In a vertical axis, a ball nut must push and pull a flat carriage plate. Design the block that joins them. All sizes are from the screw's axis.

- Nut: body 24 mm in diameter and 28 mm long, with a flange at its lower end. Four M4 screws pass the flange at ±11.3 mm both ways.
- Plate: its back lies 15.5 mm in front of the axis. Four M4 screws come through it, ±17 mm across and ±7 mm along from the middle of the nut's body.
- The block travels in a fixed channel 44 mm wide, whose floor is 15.5 mm behind the axis.
- Force along the screw is 200 N, with peaks of 600 N.
- 60 a year.

The channel leaves little room, so the block fills it: 42 mm wide and 30 mm deep, with 1 mm clear at each side and at the floor. Its 28 mm length supports the whole nut body.

The nut sits in a 24 mm reamed bore with a lead-in, which centres it; the flange screws only hold it. Their M4 threads are 8 mm deep. Behind the bore 2.5 mm of wall remains, and behind the two rear flange threads only 1.2 mm. The bore's wall carries little, since the force enters through the flange.

The force acts 15.5 mm behind the plate, so a 600 N peak tips the block with 9.3 N·m. Across the 14 mm screw spacing that adds about 330 N to each screw of a pair, easy for M4.

It is milled from 6061 in two set-ups, with the edge holes drilled in a jig.

The model, in FreeCAD:

```python
"""Nut block: x across, y up along the screw from the block's lower face, z forward to the plate. The screw's axis lies at x = 0, z = 23.5."""

import FreeCAD as App
import Part
from FreeCAD import Vector

UP = Vector(0, 0, 1)
FRONT = Vector(0, -1, 0)


def grid(xs, ys, zs):
    """All points with these coordinates."""
    return [Vector(x, y, z) for x in xs for y in ys for z in zs]


def pair(half, middle=0):
    return (middle - half, middle + half)


def moved(points, x=0, y=0, z=0):
    return [p + Vector(x, y, z) for p in points]


PITCH = {3: 0.5, 4: 0.7, 5: 0.8, 6: 1, 8: 1.25, 12: 1.75, 16: 2}
LEAD_IN = 0.4  # at the mouth of a seat
GUIDE12_TOP = 13
Z_OVERTRAVEL = 3
Z_SCREW_Z = 23.5
Z_BODY_Y = (-90, 136)
Z_FLOOR = 8
Z_SHOULDER = 26
Z_BUMPER_T = 6
Z_NUT_D = 24
Z_NUT_BOLTS = pair(11.3)
NUT_BLOCK_W, NUT_BLOCK_L = 42, 28
NUT_BLOCK_Y = Z_BODY_Y[1] - Z_BUMPER_T - Z_OVERTRAVEL - NUT_BLOCK_L  # its lower face
NUT_BLOCK_SCREWS = grid(pair(17), pair(7, NUT_BLOCK_Y + NUT_BLOCK_L / 2), [0])
HEAD_PLATE_T = 8
HEAD_Z = Z_SHOULDER + GUIDE12_TOP + HEAD_PLATE_T  # front face of the Z carriage


def tap_drill(d):
    return round(d - PITCH[d] + 0.01, 1)


def drilled(shape, d, way, points, depth):
    return shape.cut([Part.makeCylinder(d / 2, depth, p, way * -1) for p in points])


def coned(shape, d, way, points, small):
    return shape.cut([Part.makeCone(d / 2, small / 2, (d - small) / 2, p, way * -1) for p in points])


def threaded(shape, d, way, points, depth):
    """A thread, drawn as a plain hole of its outer diameter."""
    return drilled(shape, d, way, points, depth)


def reamed(shape, d, way, points, depth):
    """A hole that fits, H7: reamed, or bored if it is large."""
    return drilled(shape, d, way, points, depth)


def seat(shape, d, way, points, depth):
    """A fit with a lead-in."""
    shape = reamed(shape, d, way, points, depth)
    return coned(shape, d + 2 * LEAD_IN, way, points, d)


def tapped(shape, d, way, points, depth):
    """A blind thread, drilled on for the tap's lead."""
    shape = threaded(shape, d, way, points, depth)
    return drilled(shape, tap_drill(d), way, points, depth + round(3 * PITCH[d]))


NUT_FLANGE_SCREWS = grid(Z_NUT_BOLTS, [0], [Z_SCREW_Z + z for z in Z_NUT_BOLTS])

top = HEAD_Z - HEAD_PLATE_T
housing = Part.makeBox(NUT_BLOCK_W, NUT_BLOCK_L, top - (Z_FLOOR + 1), Vector(-NUT_BLOCK_W / 2, 0, Z_FLOOR + 1))
housing = seat(housing, Z_NUT_D, FRONT, [Vector(0, 0, Z_SCREW_Z)], NUT_BLOCK_L)
housing = tapped(housing, 4, FRONT, NUT_FLANGE_SCREWS, 8)
housing = tapped(housing, 4, UP, moved(NUT_BLOCK_SCREWS, y=-NUT_BLOCK_Y, z=top), 8)

result = housing
Part.show(result)
```
